Above the lower doorway of a boarded cat house, a short piece of wall has to be filled between the doorway's head and the rail over it. Two boards side by side do this.

- Head and rail are 106 mm apart, edge to edge. Each has a groove 8.6 mm wide and 7 mm deep.
- The boards of the wall follow one another every 62 mm. The neighbour on one side brings a tongue 2.5 mm thick and 9 mm long; the one on the other side has a groove 3 mm wide and 7 mm deep.
- Timber moisture ranges from 8 to 20% over the year. No daylight may show through the joints, and the frame must not be forced apart.
- No load except a cat rubbing past.
- Rain on one face.
- 20,000 a year.

Spruce 8 mm thick fits the 8.6 mm grooves with room for paint. The grain runs upright, so nearly all the movement is across the width. A 59 mm board grows about 2 mm over the given moisture range. At a pitch of 62 mm that leaves a 3 mm seam, enough for the boards' edges. The tongues need as much room in their grooves.

The tongue is 2.5 mm thick and 7 mm long. It crosses the seam, sits 4 mm deep in the neighbour's 7 mm groove and keeps 3 mm clear of its floor. If the wood shrinks by 2 mm, the tongue still covers the joint by 2 mm. A 9 mm tongue would force the frame apart: boards fitted at 8% moisture grow about 2 mm in each pitch, and it would meet the groove's floor after 1 mm.

The opposite edge has a groove 3 mm wide and 9 mm deep. The neighbour's 9 mm tongue sits 6 mm deep in it, also with 3 mm clear; a 7 mm groove would leave that tongue only 1 mm. Where the two boards meet each other, the 7 mm tongue has 5 mm clear.

The length is 118.5 mm: the 106 mm opening plus both grooves, less 1.5 mm so that the ends never press on the groove floors. A piece this short is awkward to hold in a saw, so several are worked in one length and then parted.

CAD program (CadQuery, mm):

```python
"""Overdoor board."""

import cadquery as cq

FACE = 30
WIDE = 40
BOTTOM_Z = 85
MIDDLE_Z = 468
BOARD_T = 8
GROOVE, ROOM = 7, 1.5                              # groove depth, room for swelling outdoors
PITCH, SEAM = 62, 3                                # wall boards
TONGUE, TONGUE_T, TONGUE_SLOT = 7, 2.5, 3
SLOT_DEPTH = 9                                     # the neighbour's 9 mm tongue keeps 3 mm clear for swelling
WAY_H = 207

LOWER_OPEN = MIDDLE_Z - BOTTOM_Z - WIDE
HEAD_TOP = WAY_H + FACE
clear = LOWER_OPEN - HEAD_TOP

length = clear + 2 * GROOVE - ROOM
left = SEAM / 2
right = PITCH - SEAM / 2

board = cq.Workplane("XY").center((left + right) / 2, 0).rect(right - left, BOARD_T).extrude(length)
tongue = cq.Workplane("XY").center(right, 0).rect(2 * TONGUE, TONGUE_T).extrude(length)
slot = cq.Workplane("XY").center(left, 0).rect(2 * SLOT_DEPTH, TONGUE_SLOT).extrude(length)

result = board.union(tongue).cut(slot)
```
